A toy robot's waist joins chest to pelvis without moving. Two equal pieces, one in front and one behind, meet on the vertical mid-plane; design that piece. Heights are from the floor.

The chest's opening, 66.3 wide and 50.3 deep, takes the waist's top up to 221.6. The pelvis's rim, 71.4 × 51.6, ends at 199.5. Chest and pelvis each offer two posts square to the mid-plane, Ø7.8, 22.5 either side of centre, at heights 228.5 and 191. Round them there is 3.05 mm of room on each side of the mid-plane; in the pelvis's rim it ends 28.9 out from centre.

A gearbox 18.4 wide hangs through the waist, reaching 10.4 forward and 19.7 back. Leads pass beside it, up to 16 out and about 12 from the mid-plane.

When a child tugs the legs, the two pieces together carry 90 N. We need 200,000 a year.

Because the same piece serves front and back, its inside must clear the deeper side of the gearbox, 19.7 mm. One ABS moulding tool then makes all 200,000.

The half hangs on the existing posts by four flat eyes, so it needs no screws of its own. Each eye is 12 mm wide and 2.9 mm thick, with a Ø8.1 hole. A 90 N tug shared by two eyes in each half is 22.5 N. The section beside the hole is 3.9 × 2.9 = 11.3 mm², so the stress is 2 MPa. At the eyes' roots, 2 mm webs close the ends of the shell out to the side wall and carry the pull into the skin. The webs are the weaker spot. Each post's centre lies about 8.5 mm inside the side wall, so 22.5 N bends the web with 191 N·mm. Spread over some 11 mm of the web, that is 6 × 191 / (11 × 2²) = 26 MPa. ABS yields at about 40 MPa, so they hold.

The wall is 1.9 to 2.6 mm, and about 3 mm at the flared lower rim. A bulkhead at height 214, 0.9 mm thick at the mid-plane, keeps the oval from being squeezed flat. Draft thickens it to 1.4 mm at the skin, where the wall is 2.4 mm, so it stays under 60% of the wall. Starting from 1.6 mm, it would reach 2.1 mm there, nearly 90% of the wall, and leave a sink mark on the outside. Its opening is about 37 mm wide for the leads, down to 12 mm deep, and then 20 mm wide down to 20 mm, for the gearbox. Four rivet heads and a grooved buckle are decoration.

CAD program (CadQuery, mm):

```python
"""Waist half. X runs across, Y is the height above the floor, Z points out from the mid-plane."""

from math import copysign, cos, hypot, pi, radians, sin, tan
import cadquery as cq

WALL = 2
DRAFT = 1.5
RIB_DRAFT = 0.6
PLAY = 0.15  # a side, in moulded bearings and seats
ROOT = 0.5
WELL_POST_D = 7.8
GROOVE_W, GROOVE_DEPTH = 1, 0.5  # panel lines
WAIST_EAR_X, WAIST_EAR_Z, WAIST_EAR = 22.5, (191, 228.5), (12.4, 2.9)  # the waist hangs on four screw posts
WAIST, WAIST_FULL = [(199.7, 35.5, 26.3), (201.4, 35.2, 26), (205, 30.8, 23.8), (211.3, 31.5, 24.1), (212.3, 32.3, 24.7), (221, 33, 25)], 2.4
BULKHEAD_Z, BULKHEAD_HOLE = 214, [(19, -3), (18.6, 12), (10, 12), (9.8, 20), (0, 20)]  # cables and gearbox pass through it
RIVETS, RIVET_D, BUCKLE = [(x, z) for x in (-5.3, 5.3) for z in (206.5, 214.6)], 3, [(3.3, 208.2), (5, 211.2)]


def slope(angle):
    return tan(radians(angle))


def both_sides(half):
    """An outline from its right half."""
    return [*half, *[(-p[0], *p[1:]) for p in half[::-1] if p[0]]]


def arch(y, half, height, n, root, lean):
    """Half a section across Y. n: 2 an ellipse, 5 nearly square."""
    fine = []
    for k in range(201):
        rise = abs(sin(k * pi / 200)) ** (2 / n) if 0 < k < 200 else 0
        reach = (half - slope(DRAFT) * height * rise) * abs(cos(k * pi / 200)) ** (2 / n)
        z = rise * (height + root) - root
        fine.append(cq.Vector(reach if k < 100 else -reach, y + lean * z, z))
    run = [0]
    for a, b in zip(fine, fine[1:]):
        run.append(run[-1] + (b - a).Length)
    points = [fine[0]]
    for k in range(1, 18):
        s = run[-1] * k / 18
        i = max(j for j, length in enumerate(run) if length <= s)
        points.append(fine[i] + (fine[i + 1] - fine[i]) * ((s - run[i]) / (run[i + 1] - run[i])))
    points.append(fine[-1])
    ways = [cq.Vector(-slope(DRAFT), way * lean, way).normalized() * (run[-1] / 18) for way in (1, -1)]
    top = cq.Edge.makeSpline(points, tangents=ways, parameters=list(range(19)), scale=False)
    return cq.Wire.assembleEdges([top, cq.Edge.makeLine(points[-1], points[0])])


def body(rows, n, root=ROOT, lean=(1, -1)):
    """Half a body along Y through rows (y, half width, height); its end faces lean in for draft."""
    start, end = rows[0][0], rows[-1][0]
    leans = [slope(1) * (lean[0] + (lean[1] - lean[0]) * (r[0] - start) / (end - start)) for r in rows]
    return cq.Solid.makeLoft([arch(*r, n, root, k) for r, k in zip(rows, leans)], True)


def level(skin, x, y):
    """How high a skin stands over a point of the parting."""
    inside = cq.Edge.makeLine(cq.Vector(x, y, 0), cq.Vector(x, y, 100)).intersect(skin)
    return max(v.Z for v in inside.Vertices())


def panel_line(skin, start, end, width=GROOVE_W, depth=GROOVE_DEPTH):
    """The cutter of a V groove that follows a line over a skin."""
    start, end = cq.Vector(*start), cq.Vector(*end)
    along = (end - start).normalized()
    across = cq.Vector(along.y, -along.x) * width
    wires = []
    for k in range(3):
        p = start + (end - start) * (k / 2)
        a, b = p + across, p - across
        middle, rise = level(skin, p.x, p.y), (level(skin, a.x, a.y) - level(skin, b.x, b.y)) / 2
        sunk = depth * hypot(1, rise / width)
        corners = [(p.x, p.y, middle - sunk), (a.x, a.y, middle + rise + sunk), (b.x, b.y, middle - rise + sunk)]
        wires.append(cq.Wire.makePolygon([cq.Vector(*c) for c in corners], close=True))
    return cq.Solid.makeLoft(wires)


def rib(y0, y1):
    """A wall across the waist that thickens upwards by its draft."""
    grow = 32 * slope(RIB_DRAFT)
    return (
        cq.Workplane("YZ")
        .polyline([(y0, -2), (y1, -2), (y1 + grow, 30), (y0 - grow, 30)])
        .close()
        .extrude(40, both=True)
    )


def waist_room(inset=WALL):
    (low, *_), _, (_, half, depth), *_, (high, wide, deep) = WAIST
    rows = [(low - 1, WAIST[1][1] - inset - 0.9, WAIST[1][2] - inset - 0.3), (WAIST[2][0] - 0.8, half - inset, depth - inset), (high + 1, wide - inset - 0.2, deep - inset - 0.2)]
    inner = WAIST_EAR_X - WAIST_EAR[0] / 2
    between = (
        cq.Workplane("XZ")
        .polyline(both_sides([(inner, -2), (inner - 32 * slope(RIB_DRAFT), 30)]))
        .close()
        .extrude(-300)
    )
    # The bulkhead is thin, so that it leaves no sink mark where draft has thickened it.
    hole = cq.Workplane("XZ", origin=(0, BULKHEAD_Z + 3, 0)).polyline(both_sides(BULKHEAD_HOLE)).close().extrude(6)
    bulkhead = rib(BULKHEAD_Z - 0.45, BULKHEAD_Z + 0.45).cut(hole)
    room = cq.Workplane(obj=body(rows, WAIST_FULL, root=1)).cut(bulkhead)
    for y0, y1 in ((low - 2, low + WALL), (high - WALL, high + 2)):
        room = room.cut(rib(y0, y1).cut(between))
    return room


low, high, (ear, thick) = WAIST[0][0], WAIST[-1][0], WAIST_EAR
skin = body(WAIST, WAIST_FULL, lean=(0.7, -0.7))
above = cq.Workplane("XY", origin=(0, 210, 0)).box(200, 200, 100, centered=(True, True, False))
waist = cq.Workplane(obj=skin).intersect(above).cut(waist_room())

bar_x, bar_y = BUCKLE[0][0] + 0.3, BUCKLE[0][1]
for ends in (BUCKLE, [(-bar_x, bar_y), (bar_x, bar_y)], [(-x, y) for x, y in BUCKLE]):
    waist = waist.cut(cq.Workplane(obj=panel_line(skin, *ends)))

for x, y in RIVETS:
    rivet = (
        cq.Workplane("XZ", origin=(x, y, level(skin, x, y)))
        .polyline([(0, -0.8), (RIVET_D / 2, -0.8), (RIVET_D / 2, 0.2), (RIVET_D / 3, 0.9), (0, 1.2)])
        .close()
        .revolve(360, (0, 0, 0), (0, 1, 0))
    )
    waist = waist.union(rivet)

r = ear / 2 - 0.2
for y, root in zip(WAIST_EAR_Z, (low + 1, high - 1)):
    for x in (-WAIST_EAR_X, WAIST_EAR_X):
        lug = (
            cq.Workplane("XY")
            .moveTo(x - r, root)
            .lineTo(x - r, y)
            .threePointArc((x, y + copysign(r, y - root)), (x + r, y))
            .lineTo(x + r, root)
            .close()
            .moveTo(x, y)
            .circle(WELL_POST_D / 2 + PLAY)
            .extrude(thick)
        )
        waist = waist.union(lug)

result = waist
```
